- Hollow shaft of a robot joint's motor; it drives the gear's wave generator. 400 a year.
- Datum: its front end; positions run back from there.
- Wave generator: 18.5 mm bore, pressed on, stops at 6.
- Rubber seal lip on 20 mm, between 7.5 and 11.5; grease in front of it.
- Ball bearings 20 x 32 x 7 at 12 to 19 and 43.5 to 50.5.
- Motor rotor: 23 mm bore with 0.7 mm chamfers at its ends, 22.5 to 38.5, bonded.
- Brake: body from 53.5 to 67.5 with a 21.2 mm bore; its disc, at 55.1 to 58.1, has two flats 18.56 mm apart.
- Magnetic ring: 18 mm bore, 68 to 71, bonded.
- A 15 mm tube, which turns slowly with the joint's output, runs through the middle and must not touch.
- 3,000 rpm; 1.5 N m peak; brake 0.8 N m.

The tube inside and the bearings outside leave a thin ring of metal. A 16 mm bore clears the tube by 0.5 mm all round. Under the wave generator 1.27 mm of wall remains, and 1.5 N m causes only 3 MPa of shear there. Wear and roundness therefore choose the material: 42CrMo4, turned from bar, hardened under the seal lip and ground on its seats.

A collar of 26 mm, from 20.5 to 22.5, is the largest diameter, and the rotor stops against it. From there the shaft steps down both ways, so every part slides on from its own end. Steps at 19 and 43.5 locate the bearings.

Behind the rear bearing the shaft is 0.2 mm smaller, so that bearing passes freely until it reaches its seat. Two milled flats, 18.5 mm apart, turn the brake disc and let it float along the shaft. The bonded seats are 0.06 mm under size for the glue.

The model, in CadQuery:

```python
"""Medium motor shaft. Its front end, the brief's datum, is at z = 12.5, and positions run back from there toward -Z."""

import math
import cadquery as cq

GLUE = 0.06
LEAD_IN = 0.5
DRIVE_SIZES = {  # large, medium, small
    "front": (5, 5, 4),
    "stack": (20, 14, 12), "end_turn": (3, 4, 4),
    "journal": (25, 20, 17), "bearing_w": (7, 7, 5),
    "seal_w": (4, 4, 3), "shoulder": (28, 23, 19.5), "tube_d": (17, 15, 12),
    "spline_w": (10, 7.5, 6.5),
    "brake_w": (14, 14, 13),
}
LEAD_ROOM = 2
SPRING_ROOM = 1.5
PLATE_LIP = 1.5
PRESS = 0.03
BEARING_PRESS = 0.01


class Drive:
    """One size of drive, with the levels along its axis."""

    def __init__(self, column):
        size = {key: row[column] for key, row in DRIVE_SIZES.items()}
        self.front = size["front"]
        self.end_turn = size["end_turn"]
        self.journal = size["journal"]
        self.bearing_w = size["bearing_w"]
        self.shoulder = size["shoulder"]
        self.brake_w = size["brake_w"]
        self.bearing_z = self.front - size["seal_w"] - 0.5
        self.wall_z = self.bearing_z - self.bearing_w
        self.stack_z = self.wall_z - 0.5 - self.end_turn
        self.plate_z = self.stack_z - size["stack"] - self.end_turn - LEAD_ROOM
        self.brake_z = self.plate_z - self.bearing_w - SPRING_ROOM - PLATE_LIP
        self.encoder_z = self.brake_z - self.brake_w
        self.shaft_z = self.encoder_z - 3.5
        self.spline_z = self.front + size["spline_w"]
        self.shaft_bore = size["tube_d"] + 1
        self.generator_bore = self.journal - 1.5
        self.flats = self.journal - 1.5
        self.encoder_bore = self.journal - 2


MEDIUM = Drive(1)


def broken(points):
    """An outline of (radius, z), in which a third figure chamfers that corner."""
    out = []
    for k, (r, z, *size) in enumerate(points):
        for other in (points[k - 1], points[(k + 1) % len(points)]) if size else ():
            share = size[0] / math.dist(other[:2], (r, z))
            out.append((r + (other[0] - r) * share, z + (other[1] - z) * share))
        out += [] if size else [(r, z)]
    return out


def profile(points):
    """A half section, to revolve about Z."""
    return cq.Workplane("XZ").polyline(broken(points)).close()


def shaft_outside(d):
    """From the wave generator's seat over the seal, the bearings and the rotor to the brake and the encoder ring."""
    seat, journal, shoulder, collar = (d.generator_bore + PRESS) / 2, (d.journal + BEARING_PRESS) / 2, (d.shoulder - GLUE) / 2, d.shoulder / 2 + 1.5
    rear = d.plate_z - d.bearing_w - 0.5
    return [(seat, d.spline_z, 0.3), (seat, d.front + 1.5), (journal, d.front + 1.5, 0.3), (journal, d.wall_z), (shoulder, d.wall_z), (shoulder, d.stack_z + d.end_turn / 2 + 1),
            (collar, d.stack_z + d.end_turn / 2 + 1), (collar, d.stack_z + 1), (shoulder, d.stack_z + 1, LEAD_IN), (shoulder, d.plate_z, 0.3), (journal, d.plate_z), (journal, rear),
            (journal - 0.1, rear - 0.4), (journal - 0.1, d.encoder_z - 0.5), ((d.encoder_bore - GLUE) / 2, d.encoder_z - 0.5), ((d.encoder_bore - GLUE) / 2, d.shaft_z, 0.3)]


def motor_shaft(d):
    part = profile([*shaft_outside(d), (d.shaft_bore / 2, d.shaft_z), (d.shaft_bore / 2, d.spline_z)]).revolve(360, (0, 0, 0), (0, 1, 0))
    flats = (  # two flats drive the brake disc
        cq.Workplane("XY", origin=(0, 0, d.brake_z))
        .pushPoints([(0, side * (d.flats / 2 + 5)) for side in (1, -1)])
        .rect(d.journal, 10)
        .extrude(-(d.brake_w + 1))
    )
    return part.cut(flats)


result = motor_shaft(MEDIUM)
```
